- Purpose: close the opening where a cable conduit enters a robot's hollow arm, and hold the conduit's fitting there.
- All positions are from the opening's centre. The opening is 120 x 56 mm with 24 mm corners, in a flat face.
- That face has two M6 threads, 15 deep, 70 mm each way along the opening's length.
- The fitting's flange is 100 x 64 x 5 mm, long side the same way. It comes with two M5 x 10 screws, 42 mm each way, and passes a 50 mm conduit.
- The arm swings 135° at up to 107°/s, and the conduit tugs with perhaps 100 N.
- Dusty hall, indoors. 60 a year.

What is needed is a stiff plate with threads for the fitting, since nobody can reach a nut behind it. I take 5 mm S235, laser-cut. The M5 screws have just 5 mm left under the fitting's flange, so the plate gives them as much thread as they can use.

- At 160 x 68 mm it laps the opening by 20 mm at each end and 6 mm along each side.
- The M6 holes sit in the middle of the end laps, 10 mm from the opening and 10 from the plate's end.
- The 54 mm hole clears the conduit by 2 mm all round, so only the fitting touches it. Between hole and M5 threads 12.5 mm of steel remain.
- Corners of 24 mm follow the opening's.

It is tapped after cutting, tumbled so that no edge cuts a lead, and powder-coated.

CAD program (CadQuery, mm):

```python
"""Mouth cover."""

import cadquery as cq

CLEAR = {3: 3.4, 4: 4.5, 5: 5.5, 6: 6.6, 8: 9, 10: 11, 12: 13.5, 16: 17.5, 20: 22, 24: 26}
MOUTH_COVER = (42, 160, 68, 5, 70)  # x of its seat; width, height, sheet; half the screws' spacing
CONDUIT_D = 50

MOUTH_COVER_HOLES = [(-MOUTH_COVER[-1], 0), (MOUTH_COVER[-1], 0)]
MOUTH_COVER_TAPS = [(-42, 0), (42, 0)]


def make_mouth_cover():
    """Closes the link arm, and carries the fitting that holds the conduit between A2 and A3."""
    _, width, height, sheet, _ = MOUTH_COVER
    return (
        cq.Workplane("XY")
        .box(width, height, sheet, centered=(True, True, False))
        .edges("|Z")
        .fillet(24)
        .faces(">Z")
        .workplane(origin=(0, 0, sheet))
        .hole(CONDUIT_D + 4)
        .pushPoints(MOUTH_COVER_HOLES)
        .hole(CLEAR[6])
        .pushPoints(MOUTH_COVER_TAPS)
        .hole(5)
    )


result = make_mouth_cover()
```
